One wafer frame on our jig has a lid that carries a tall marker. Design that lid. Datum: the jig's axis and the frame's centreline.

The lid drops into a recess 3.5 deep. Its root edge is straight, 56.5 out and 31.5 either side. The sides widen to 34.5 at 76 out, then run parallel to a tip arc of radius 121. Corner radii are 5, 40 and 2.5 in that order. M2 × 4 screws go into a 2.5 floor at 92 out, 32 either side, and at 118.5 on the centreline; they need 2 mm of thread.

The marker's stalk is 15 wide and 4 thick, centred 101 out and welded on, with a tenon 11 × 4 and 1 long. A pad ring is glued below, and a wafer lies 0.82 under the lid, so no weld may project. A knock of 50 N can hit the marker 61.5 above the lid. Vacuum; 20 a year.

Two millimetres of 304 leaves an M2 × 4 screw its 2 mm of thread, so that fixes the sheet. The lid is a flat outline with four openings: laser cut, with the screw holes drilled.

The outline follows the recess with 0.25 play all round, which gives 68.5 by 64. The screw holes are 2.4.

The stalk's tenon enters a slot of 11.5 × 4.5. It fills only half the thickness, so two fillets fit in the slot from below, along its long sides, and nothing projects toward the wafer. The slot's ends stay open to pump out.

The knock brings about 3,100 N mm. If the 57 mm of width beside the slot shares it evenly, that is 82 MPa on 38 mm³. Close to the slot it will be higher, so I want the first one load tested. The lid needs clamping flat on a chill while it is welded.

The part in CadQuery (millimetres):

```python
"""Stalk plate."""

from math import sqrt
import cadquery as cq

M2_CLEAR = 2.4
RIM = 2
TIP_R = 123
PETAL_HALF = 36.5
SHOULDER_AT = 76
SHOULDER_R = 40
RECESS_AT, RECESS_HALF, RECESS_ROOT_R, RECESS_TIP_R = 56.5, 31.5, 5, 2.5
PLATE_T = 2
PLATE_PLAY = 0.25
SIDE_SCREW_HALF, SIDE_SCREW_AT, TIP_SCREW_AT = 32, 92, 118.5
WAFER_AT = 88
TENON_W = 11
TENON_PLAY = 0.5
STALK_AT = 101
STALK_T = 4
PLATE_SCREWS = [(-SIDE_SCREW_HALF, SIDE_SCREW_AT - WAFER_AT), (0, TIP_SCREW_AT - WAFER_AT), (SIDE_SCREW_HALF, SIDE_SCREW_AT - WAFER_AT)]


def leaf(side, tip_r, corner_r, thickness):
    """The lid's shape about the wafer's centre, which is 88 out from the jig's axis: one side as (half, at, radius) from the root, and a tip that is round about the jig's axis."""
    half = side[-1][0]
    side = [*side, (half, sqrt(tip_r**2 - half**2), corner_r)]
    right = [(x, at - WAFER_AT) for x, at, _ in side]
    left = [(-x, y) for x, y in reversed(right)]
    body = (
        cq.Workplane("XY")
        .polyline(left + right)
        .threePointArc((0, tip_r - WAFER_AT), left[0])
        .close()
        .extrude(thickness)
    )
    for _, at, radius in side:
        if radius:
            body = body.edges("|Z").filter(lambda e: abs(e.Center().y + WAFER_AT - at) < 0.01).fillet(radius)
    return body


def recess(thickness, play=0):
    """The recess inside the frame's rim; less the play, the lid."""
    side = [(RECESS_HALF - play, RECESS_AT + play, RECESS_ROOT_R - play), (PETAL_HALF - RIM - play, SHOULDER_AT, SHOULDER_R)]
    return leaf(side, TIP_R - RIM - play, RECESS_TIP_R - play, thickness)


plate = (
    recess(PLATE_T, PLATE_PLAY)
    .faces(">Z")
    .workplane(origin=(0, 0, 0))
    .center(0, STALK_AT - WAFER_AT)
    .rect(TENON_W + TENON_PLAY, STALK_T + TENON_PLAY)
    .cutThruAll()
    .faces(">Z")
    .workplane(origin=(0, 0, 0))
    .pushPoints(PLATE_SCREWS)
    .hole(M2_CLEAR)
)

result = plate
```
